Four of these carry 150 A between two cables in a piercing connector, so 37.5 A each, and 750 A for one second in a fault. That makes 1,200,000 a year.

Each stands in a plastic slot 2.1 mm wide, its floor 16.5 mm from the plane where the jaws' rubber pads touch. The slot runs from 18.05 mm on the tap side of the bolt to 19.55 mm on the main side. The cables cross at 14 mm either side. The blade must pierce 1.2 to 1.8 mm of insulation and bite conductors of 6 to 35 mm² at the tap and 16 to 70 mm² at the main; crews sometimes swap them.

The clamp loads each blade with 5 kN, half at each end. Rubber hollows lie over the teeth: radius 5.5 mm and 2.1 mm deep at the tap, 6.5 and 3.2 mm at the main. Leave at least 0.8 mm of rubber above every tip. Damp air, grease.

A flat blank does everything here. Half-hard brass, 2 mm thick, keeps a point and still conducts: the bridge is 10.5 mm deep, so 37.5 / 21 = 1.8 A/mm². The back presses on its slot with 5,000 / (2 × 36.5) = 68 MPa, which the plastic has to bear.

The tap end has two teeth, the main end four for its thicker conductors. The outer two touch even a 70 mm² conductor, about 10 mm across, only once the inner two are some 0.9 mm deep, so count on two there as well. In both, a gullet 2.5 mm below the inner tips centres the conductor and leaves room for 1.8 mm of insulation and 0.7 mm of bite, but not for the 0.8 mm of rubber as well. That has to squeeze out past the blade's faces. The force is there, as 2,500 N on 2.4 × 2 mm would be 520 MPa, but cut open a clamped joint with the thickest insulation and measure the bite. The inner tips are 2.3 to 2.4 mm apart at both ends, so swapped cables are bitten too. The main teeth sit deeper, under their deeper hollow.

Tips are rounded to 0.25 mm and roots to 0.3 mm for the blanking die. The blade is tin plated against corrosion and not tumbled, which would blunt it. Its ends lie 18 and 19.5 mm from the bolt, so the rubber with its blades in place enters the plastic only one way round. A single blade can still be turned end for end: 37.5 mm long, it fits the 37.6 mm slot either way, and its teeth then stand 1.5 mm off the cables. Only the rubber sheath, shaped to the teeth, resists this, and leaves a turned blade about 2 mm too high at one end. So gauge each blade before the rubber goes into the plastic: its back must stand 3.5 mm out of the rubber at both ends.

The model, in build123d:

```python
"""Contact blade."""

from build123d import *

GROOVE_Y = 14
BLADE_BACK = 16.5
JAWS = [(-GROOVE_Y, 5.5, 2.1), (GROOVE_Y, 6.5, 3.2)]  # tap, main: y, radius and depth of the pad's hollow
BLADE_T, BLADE_BRIDGE = 2, 6  # four bridges of 2 x 10.5 carry 1.8 A/mm2
TEETH = [[(6.1, 0), (2.6, 1.1), (BLADE_BRIDGE, 4)],
         [(7.3, 0), (3.6, 1.1), (6.8, 2.5), (3.45, 3.4), (BLADE_BRIDGE, 5.5)]]
BLADE_ENDS = -GROOVE_Y - TEETH[0][-1][1], GROOVE_Y + TEETH[1][-1][1]  # unequal: the rubber with its blades in place enters the plastic only one way round, but a blade alone fits its slot either way
TIP_R, ROOT_R, BLADE_R = 0.25, 0.3, 0.5


def blade_corners(gullets=True):
    """The blade's outline as (x, y, radius): a tooth set at each end of a bridge."""
    points = [(BLADE_BACK, BLADE_ENDS[0], BLADE_R)]
    for (centre, _, _), teeth in zip(JAWS, TEETH):
        half = [(x, y, TIP_R if i % 2 else ROOT_R) for i, (x, y) in enumerate(teeth)][0 if gullets else -2:]
        points += [(x, centre - y, r) for x, y, r in reversed(half) if y] + [(x, centre + y, r) for x, y, r in half]
    return points + [(BLADE_BACK, BLADE_ENDS[1], BLADE_R)]


with BuildPart() as blade:
    with BuildSketch() as outline:
        Polygon([(x, y) for x, y, _ in reversed(blade_corners())], align=None)
        for x, y, r in blade_corners():
            fillet(outline.vertices().sort_by_distance((x, y))[0], r)
    extrude(amount=BLADE_T / 2, both=True)

result = blade.part
```
